- Holds the upright servo that turns a desktop robot arm, and carries the whole arm through it.
- Datum: the servo's shaft axis and the underside of its lugs.
- Servo: case 40.7 × 19.7 mm, reaching 26.3 mm below the lugs; four lug holes on 49.5 × 10 mm, their middle 10.25 mm from the shaft.
- Base: a flat face 33 mm below the lugs, with four M3 holes on a 14 mm circle. The circle's centre is 20.5 mm from the shaft, along the servo, and two of the holes lie on that line.
- Load: 1.8 N m of tilting in any direction.
- The same tool must also make 40,000 holders with less bending where the lugs are held. Of these, 30,000 bolt on beside the servo instead, by the same circle on a face 14.7 mm from the shaft axis, and take a pressed-in nut with a 4.2 mm shank behind the shaft. The circle's centre is then 8 mm below the lugs: beside the shaft in 20,000, and 20.5 mm from it along the servo in 10,000. The other 10,000 bolt on by the face 33 mm below the lugs, with the circle's centre on the shaft's axis.
- Indoor, dry.
- Quantity: 10,000 a year.

Tilting across the servo's narrow side decides the material. Two folded tabs hold the lugs, each 9.4 mm wide and 2 mm thick, and each takes 900 N mm. That is 144 MPa at the root, and 218 MPa across the lower screw hole if the lug lends no stiffness. S235 steel bears it; 5052 aluminium would yield. The other holders can run through the same die in aluminium.

A wall sits on the base and a floor joins it to the tabs. Reliefs 3.6 mm wide with full round ends separate the tabs from the floor's tongue, so the folds do not tear.

The tab holes are 3.2 mm, close to M3, to keep metal beside them. The wall has two mirrored patterns with 4.2 mm centres: one bolts to the base here, and either takes the pressed-in nut in the other holders. Their lowest holes stay 2.1 mm clear of the bend. The floor has three patterns: the outer two are for bolting on sideways, and the middle one is spare.

CAD program (OpenSCAD, mm):

```openscad
// Base bracket.
//
// x runs along the servo from its middle, y up from the base's face, z from the floor's underside toward the open side.
// The lugs' underside is y = 33; the shaft runs along y at x = 10.25, z = 14.7, and the pattern at x = -10.25 bolts to the base.

$fn = 96;
eps = 0.01;

SHEET = 2;
BEND_R = 2;  // inside radius, the least that the aluminium of the other holders bears
CORNER_R = 3;
NOTCH_R = 1;
SCREW_HOLE = 3.2;
PATTERN_D = 14;  // the servo horn pattern: four M3 on this circle round a centre hole
PATTERN_BORE = 8;
BRACKET_L = 60;  // leaves the tabs wide enough for the 1.8 N m of tilting
BRACKET_W = 37;
BRACKET_H = 26;
WALL_L = 42;
EAR_Y = 7.5;  // where the floor widens
TAB_W = 9.4;
TAB_Y = 33;  // the face that the servo's lugs lie on
RELIEF_W = 3.6;  // beside each tab, with a full round end
RELIEF_Y = 28;
SHAFT_X = 10.25;  // the servo's shaft, either way from the middle
SHAFT_Z = 14.7;  // keeps the lowest holes a thickness from the bend
FLOOR_ROWS = [SHAFT_Z, 25];  // the middle pattern, and the outer two
EAR_ROWS = [12, 22];  // 2, so that the ear is no weaker than its tab
EAR_HOLE = 4.2;
TAB_HOLE = SCREW_HOLE;  // for M3 only: more tab beside it and a full seat for the head
LUG_PITCH = [49.5, 10];  // standard-size servo
CLINCH_SHANK = 4.2;

FLOOR_PATTERNS = [[0, FLOOR_ROWS[0]], [-SHAFT_X, FLOOR_ROWS[1]], [SHAFT_X, FLOOR_ROWS[1]]];
EAR_HOLES = [for (side = [-1, 1], y = EAR_ROWS) [side * LUG_PITCH[0] / 2, y]];
TAB_X = BRACKET_L / 2 - TAB_W;  // the tabs' inner edges
TONGUE_X = TAB_X - RELIEF_W;

wall_root = SHEET + BEND_R + 0.5;

// A quarter circle from angle a to angle b.
function arc(x, y, r, a, b) = [
    for (i = [0 : $fn / 4])
        let (t = a + (b - a) * i / ($fn / 4))
        [x + r * cos(t), y + r * sin(t)]
];

// A centre hole and four screw holes.
module horn_pattern(bore = PATTERN_BORE) {
    circle(d = bore);
    for (a = [0 : 90 : 270])
        rotate(a) translate([PATTERN_D / 2, 0]) circle(d = SCREW_HOLE);
}

// The section of a bent sheet: upright at x = 0, with a foot of the given length along x.
module bent_section(foot) {
    c = SHEET + BEND_R;
    polygon(concat(
        [[SHEET, BRACKET_H], [0, BRACKET_H]],
        arc(c, c, c, 180, 270),
        [[foot, 0], [foot, SHEET]],
        arc(c, c, BEND_R, 270, 180)
    ));
}

module floor_outline() {
    half = concat(
        [[WALL_L / 2, wall_root]],
        arc(WALL_L / 2 + NOTCH_R, EAR_Y - NOTCH_R, NOTCH_R, 180, 90),
        arc(BRACKET_L / 2 - CORNER_R, EAR_Y + CORNER_R, CORNER_R, 270, 360),
        [[BRACKET_L / 2, RELIEF_Y], [TONGUE_X, RELIEF_Y]],
        arc(TONGUE_X - CORNER_R, BRACKET_W - CORNER_R, CORNER_R, 0, 90)
    );
    polygon(concat(half, [for (i = [len(half) - 1 : -1 : 0]) [-half[i][0], half[i][1]]]));
}

// Cutter that rounds the top corner at the +x end of an upright sheet from y = 0 to SHEET.
module top_corner() {
    translate([-CORNER_R, SHEET + eps, BRACKET_H - CORNER_R])
        rotate([90, 0, 0])
            linear_extrude(SHEET + 2 * eps)
                difference() {
                    square(CORNER_R + eps);
                    circle(CORNER_R);
                }
}

module wall() {
    difference() {
        translate([-WALL_L / 2, 0, 0])
            rotate([90, 0, 90])
                linear_extrude(WALL_L) bent_section(wall_root + 1);
        for (side = [0, 1])
            mirror([side, 0, 0]) translate([WALL_L / 2, 0, 0]) top_corner();
    }
}

// The tab at +x, with the relief beside it.
module tab() {
    relief_end = RELIEF_Y + RELIEF_W / 2;
    difference() {
        translate([TONGUE_X - eps, TAB_Y, 0])
            mirror([0, 1, 0])
                rotate([90, 0, 90])
                    linear_extrude(BRACKET_L / 2 - TONGUE_X + eps)
                        bent_section(TAB_Y - RELIEF_Y + 1);
        translate([0, 0, -eps])
            linear_extrude(BRACKET_H + 2 * eps) {
                translate([TONGUE_X + RELIEF_W / 2, relief_end]) circle(d = RELIEF_W);
                translate([TONGUE_X - 1, relief_end]) square([RELIEF_W + 1, BRACKET_W]);
            }
        translate([BRACKET_L / 2, TAB_Y - SHEET, 0]) top_corner();
        translate([TAB_X, TAB_Y - SHEET, 0]) mirror([1, 0, 0]) top_corner();
    }
}

difference() {
    union() {
        linear_extrude(SHEET) floor_outline();
        wall();
        for (side = [0, 1])
            mirror([side, 0, 0]) tab();
    }

    // floor and ears
    translate([0, 0, -eps])
        linear_extrude(SHEET + 2 * eps) {
            for (p = FLOOR_PATTERNS) translate(p) horn_pattern();
            for (p = EAR_HOLES) translate(p) circle(d = EAR_HOLE);
        }

    // wall
    translate([0, SHEET + eps, 0])
        rotate([90, 0, 0])
            linear_extrude(SHEET + 2 * eps)
                for (x = [-SHAFT_X, SHAFT_X])
                    translate([x, SHAFT_Z]) horn_pattern(CLINCH_SHANK);

    // tabs
    translate([0, TAB_Y + eps, 0])
        rotate([90, 0, 0])
            linear_extrude(SHEET + 2 * eps)
                for (i = [-1, 1], k = [-1, 1])
                    translate([i * LUG_PITCH[0] / 2, SHAFT_Z + k * LUG_PITCH[1] / 2])
                        circle(d = TAB_HOLE);
}
```
